- Closes one rounded front corner of a robot's cabinet, left or right; 4,000 a year. Glossy, seen from close by.
- It stands in the grooves of two aluminium uprights at right angles to each other. Each groove is 3.5 mm wide.
- Datum: the corner's centre. Both grooves lie from 61.3 to 64.8 mm outside it. The side upright's middle is 16 mm behind the datum, the front one's 20 mm inboard of it. Each upright has a 2 mm web in its middle and covers 5 mm either side.
- Inside, a top sheet with a corner radius of 61 mm about the datum must stay clear.
- Height between the floor and the cap's ribs: 670.2 mm.
- Fitted at 20 °C, used from 15 to 35 °C.
- It must slide out upward for service and carries no load.

A tall, plain, glossy shape with one bend does not earn a mould of this height. Black acrylic sheet brings its gloss with it, is cut by laser and then bent hot over a form. The heat can shrink it by up to 3%, which is 20 mm of its height and 4 mm of its width. So the blank is cut 25 mm too high and 10 mm too wide, and all four edges are trimmed to size after bending.

Sheet 3 mm thick has 0.5 mm of play in the grooves, enough to slide in from above. It must be extruded sheet, which keeps its thickness within about 5%, or 0.15 mm; cast sheet can be 0.7 mm too thick and would jam. The bend's inside radius of 61.55 mm, about the corner's centre, runs straight into both grooves and clears the top sheet.

Beyond the bend are straight ends of 14.4 and 18.4 mm. Each stops 1.6 mm from its upright's middle: 0.6 mm clear of the web, with 3.4 mm hidden behind the trim.

Acrylic grows more than the aluminium frame, by about 47 × 10⁻⁶ × 669 × 15 = 0.5 mm at 35 °C. The panel is 669.4 mm high, so 0.8 mm is free.

The unequal ends would make it handed, but it has no top or bottom. Turned upside down, the same part fits the other side.

CAD program (build123d, mm):

```python
"""Corner panel. Hot-bent sheet, about the centre of the left front corner."""

from build123d import *

CORNER_X, CORNER_Y = 170, 136  # centres of the four plan corners
CABINET_R = 66
TRIM_T = 1.2
TRIM_FRONT_X = 154
TRIM_Y = 116
PANEL_T, PANEL_PLAY, PANEL_EDGE = 3, 0.25, 1.6
PANEL_R = CABINET_R - TRIM_T - PANEL_PLAY - PANEL_T / 2  # middle of the sheet
FLOOR_Z, FRAME_T = 255, 3
FLOOR_TOP = FLOOR_Z + FRAME_T
TOP_Z = 925
TOP_TOP = TOP_Z + FRAME_T
PANEL_H = TOP_TOP - FLOOR_TOP - 0.6  # what acrylic outgrows the frame by in 20 K


def outline(*corners):
    """A closed outline; a third number rounds that corner."""
    turning = sum(a[0] * b[1] - b[0] * a[1] for a, b in zip(corners, corners[1:] + corners[:1]))
    with BuildSketch() as shape:
        Polygon(*[c[:2] for c in (corners if turning > 0 else corners[::-1])], align=None)
        for u, v, radius in (c for c in corners if len(c) == 3):
            fillet(shape.vertices().sort_by_distance((u, v, 0))[0], radius)
    return shape.sketch


CORNER_LEGS = (CORNER_X - TRIM_FRONT_X - PANEL_EDGE, CORNER_Y - TRIM_Y - PANEL_EDGE)  # straight ends at the side and at the front

with BuildPart() as panel:
    with BuildSketch():
        for r, mode in ((PANEL_R + PANEL_T / 2, Mode.ADD), (PANEL_R - PANEL_T / 2, Mode.SUBTRACT)):
            add(outline((-CORNER_LEGS[0], -CORNER_LEGS[1]), (r, -CORNER_LEGS[1]), (r, r, r), (-CORNER_LEGS[0], r)), mode=mode)
    extrude(amount=PANEL_H)

result = panel.part
```
